One plate carries everything on a robot's hand, from the wrist hub to the gripper, and its own bending may lower the mask by no more than 0.2 mm when a 1 kg plate lies 305 mm ahead of the wrist axis. Measured from that axis and the plate's underside, the hub below has a 29 mm pilot 2 mm high, with four M3 threads and a 3 mm pin on a 36 mm circle; the gripper rests on top at 5 mm height from 108 mm ahead, with M3 threads 116 mm ahead and 30 mm to each side and 210 mm ahead and 14 mm to each side, and 3 mm dowels; and an electronics box rests on it from 8 to 50 mm behind. Between them a cable duct, 54.4 mm wide and 10 mm high inside, needs its middle 40 mm free for leads, the arm's lid passes 2 mm beneath, the surface is wiped with isopropanol, and 200 are needed yearly. The hub is 44 mm wide where the plate rests. Looking ahead, its pin stands to the left, midway between two threads; one dowel is 209 mm ahead on the centre line, the other 116 mm ahead and 21 mm to the left. M3 screws 35 mm to each side hold the duct, 8 and 30 mm ahead, and the box, 15 and 43 mm behind; an M3 earth screw sits 35 mm behind and 33 mm to the right. Among the leads in the duct, an air swivel's head needs a 7 mm wide seat 8.5 mm above the underside, with an M2.5 thread, 19 mm ahead.

The stretch between hub and gripper is the soft spot, because nothing bolted on top stiffens it. A flat 80 × 5 mm aluminium plate there would let the mask down by about 0.85 mm. The arm's lid leaves no room for ribs below, so two stand on top inside the duct, each 6 mm wide and 9.8 mm high, and leave 42 mm free between them.

They raise the section's second moment from 833 to about 6,750 mm⁴. The slope becomes 9.81 × 240 × 86/(69,000 × 6,750) = 0.00043 rad, which is 0.10 mm at the mask.

Plate and ribs are milled from one piece of 6061-T6, then polished and plated for wiping. The plate runs from 216 mm ahead to 50 mm behind the axis. A 2.5 mm deep recess centres it on the hub, and a 20 mm hole lets the leads up. The gripper's screws are countersunk from below, to clear the lid.

CAD program (build123d, mm):

```python
"""Wrist plate."""

from dataclasses import dataclass
from build123d import *

PEG_PRESS = 0.02
PIN_PLAY, PIN_ROOM = 0.02, 1.5  # a dowel's slip fit, and the room past its ends
LINK = 204
LINK_GAP = 2
LOWER_Z = 685
LOWER_H = 37
LOWER_LID = 4
UPPER_H = 35
UPPER_LID = 3
UPPER_Z = LOWER_Z + LOWER_H + LOWER_LID + LINK_GAP
NECK_TOP = 693
NECK_CIRCLE = 38.5
ELBOW_HUB_CIRCLE = 40
JOINT_PILOT = 29
HAND_CIRCLE = 36
HAND_Z = UPPER_Z + UPPER_H + UPPER_LID + LINK_GAP
HAND_W, HAND_T, HAND_FRONT = 80, 5, -216
RIB_X, RIB_H = (21, 27), 9.8  # two ribs, under the duct, stiffen the wrist plate from hub to gripper
HAND_PILOT_H = 2.5
HAND_BORE = 20
GRIPPER_Z = HAND_Z + HAND_T
GRIPPER_BACK = -108
GRIPPER_DOWELS = [(0, -209), (21, -116)]
BOX_Y = (8, 50)
BOX_BOSS = 8
EDGE_SCREW_X = 35
DUCT_FOOT = 4
DUCT_GAP = 0.2
HAND_BOND_AT = (-33, 35)  # the screw that earths the wrist plate, and through it prongs, pads and pushers
SWIVEL_Z = (758.5, 776.5)
SWIVEL_W = 7
SWIVEL_H = 5
SWIVEL_TAIL = 19
DOWN = Rot(180, 0, 0)
ELBOW = Pos(-LINK, 0, 0)
AT_SWIVELS = [ELBOW * Pos(0, 0, SWIVEL_Z[0]), Pos(0, 0, SWIVEL_Z[1]) * Rot(0, 0, 90)]
AT_HAND = Pos(0, 0, HAND_Z)
AT_GRIPPER = Pos(0, 0, GRIPPER_Z)
SIDES = (-1, 1)
PITCH = {2: 0.4, 2.5: 0.45, 3: 0.5, 4: 0.7, 5: 0.8, 8: 1.25}
CLEAR = {2: 2.4, 2.5: 2.9, 3: 3.4, 4: 4.5, 5: 5.5, 8: 9}
COUNTERBORE = {2: 4.3, 2.5: 5, 3: 6, 4: 8, 5: 9.5, 8: 15}
BUTTON = "ISO7380"
SUNK = "ISO10642"
GRUB = "ISO4026"


@dataclass
class Screws:
    """Like screws of one joint. Each place lies under a head, with the shank along its -z; grip is the length that passes before the thread."""

    name: str
    standard: str
    d: float
    length: float
    grip: float
    places: list


@dataclass
class Pins:
    """Like parallel pins. Each is pressed into the piece on the -z side of its place, and stands `out` of it."""

    name: str
    d: float
    length: float
    out: float
    places: list

    def __post_init__(self):
        self.press, self.slip = round(self.d - PEG_PRESS, 2), round(self.d + PIN_PLAY, 2)


def ring(at, circle, count, start=0):
    return [at * Rot(0, 0, start + 360 * k / count) * Pos(circle / 2, 0, 0) for k in range(count)]


def spots(at, points, z=0):
    return [at * Pos(x, y, z) for x, y in points]


def both(*points):
    return [(s * x, y) for x, y in points for s in SIDES]


SWIVEL_SCREWS = Screws("Swivel screw", SUNK, 2.5, 10, SWIVEL_H, [at * Pos(-SWIVEL_TAIL, 0, SWIVEL_H) for at in AT_SWIVELS])
HAND_SCREWS = Screws("Wrist plate screw", SUNK, 3, 12, HAND_T, ring(AT_GRIPPER, HAND_CIRCLE, 4, 45))
GRIPPER_SCREWS = Screws("Gripper screw", SUNK, 3, 10, HAND_T, [p * DOWN for p in spots(AT_HAND, both((30, -116), (14, -210)))])
DUCT_SCREWS = Screws("Duct screw", SUNK, 3, 8, DUCT_FOOT, spots(AT_GRIPPER, both((EDGE_SCREW_X, -30), (EDGE_SCREW_X, -8)), DUCT_FOOT))
BOX_SCREWS = Screws("Box screw", SUNK, 3, 12, BOX_BOSS, spots(AT_GRIPPER, both((EDGE_SCREW_X, 15), (EDGE_SCREW_X, 43)), BOX_BOSS))
BOND_SCREWS = Screws("Hand bond screw", BUTTON, 3, 12, BOX_BOSS, spots(AT_GRIPPER, [HAND_BOND_AT], BOX_BOSS))
TIMING_PINS = Pins("Timing pin", 3, 10, 4, [Pos(0, NECK_CIRCLE / 2, NECK_TOP), ELBOW * Pos(ELBOW_HUB_CIRCLE / 2, 0, UPPER_Z), Pos(HAND_CIRCLE / 2, 0, HAND_Z)])
GRIPPER_PINS = Pins("Gripper dowel", 3, 8, 2, [p * DOWN for p in spots(AT_GRIPPER, GRIPPER_DOWELS)])
ON, UNDER, CUT = (Align.CENTER, Align.CENTER, Align.MIN), (Align.CENTER, Align.CENTER, Align.MAX), Mode.SUBTRACT


def seen_from(at, places):
    return [at.inverse() * p for p in places]


def drill(screws, at, sink=0, part=slice(None)):
    """Clearance holes in the piece that stands at `at`: countersunk for sunk heads, counterbored by `sink`."""
    with Locations(*seen_from(at, screws.places[part])):
        Cylinder(CLEAR[screws.d] / 2, screws.length, align=UNDER, mode=CUT)
        if screws.standard == SUNK:
            Cone(screws.d / 2, 1.12 * screws.d, 0.62 * screws.d, align=UNDER, mode=CUT)
        if sink:
            Cylinder(COUNTERBORE[screws.d] / 2, sink, align=ON, mode=CUT)


def tap(screws, at, through=0, part=slice(None)):
    """Tapped holes: right through a wall of `through`, or blind, with two pitches of thread and two of core hole past the tip."""
    pitch = PITCH[screws.d]
    with Locations(*seen_from(at, screws.places[part])):
        Cylinder(screws.d / 2, screws.grip + through if through else screws.length + 2 * pitch, align=UNDER, mode=CUT)
        if not through:
            Cylinder((screws.d - pitch) / 2, screws.length + 4 * pitch, align=UNDER, mode=CUT)
        if screws.standard == GRUB:
            Cylinder(screws.d / 2, 5, align=ON, mode=CUT)


def ream(pins, at, through=0):
    """Reamed holes that slip over the pins."""
    with Locations(*seen_from(at, pins.places)):
        Cylinder(pins.slip / 2, through or pins.out + PIN_ROOM, align=ON, mode=CUT)


def bore(d, z0, z1, at=(0, 0)):
    with Locations((*at, z0)):
        Cylinder(d / 2, z1 - z0, align=ON, mode=CUT)


def oblong(x, y, r=0, mode=Mode.ADD):
    with Locations((sum(x) / 2, sum(y) / 2)):
        size = abs(x[1] - x[0]), abs(y[1] - y[0])
        RectangleRounded(*size, r, mode=mode) if r else Rectangle(*size, mode=mode)


with BuildPart() as p:
    with BuildSketch():
        oblong((-HAND_W / 2, HAND_W / 2), (HAND_FRONT, BOX_Y[1]), 1)
    extrude(amount=HAND_T)
    with BuildSketch(Plane.XY.offset(HAND_T)):
        for s in SIDES:
            oblong([s * x for x in RIB_X], (GRIPPER_BACK + DUCT_GAP, BOX_Y[0] - DUCT_GAP), 1)
    extrude(amount=RIB_H)
    with Locations((0, -SWIVEL_TAIL)):  # seat of the swivel's head
        Cylinder(SWIVEL_W / 2, SWIVEL_Z[1] - HAND_Z, align=ON)
    tap(SWIVEL_SCREWS, AT_HAND, through=SWIVEL_Z[1] - HAND_Z, part=slice(1, 2))
    bore(JOINT_PILOT, 0, HAND_PILOT_H)
    Hole(HAND_BORE / 2)
    drill(HAND_SCREWS, AT_HAND)
    drill(GRIPPER_SCREWS, AT_HAND)
    for screws in (DUCT_SCREWS, BOX_SCREWS, BOND_SCREWS):
        tap(screws, AT_HAND, through=HAND_T)
    ream(TIMING_PINS, AT_HAND, through=HAND_T)
    ream(GRIPPER_PINS, AT_HAND)

result = p.part
```
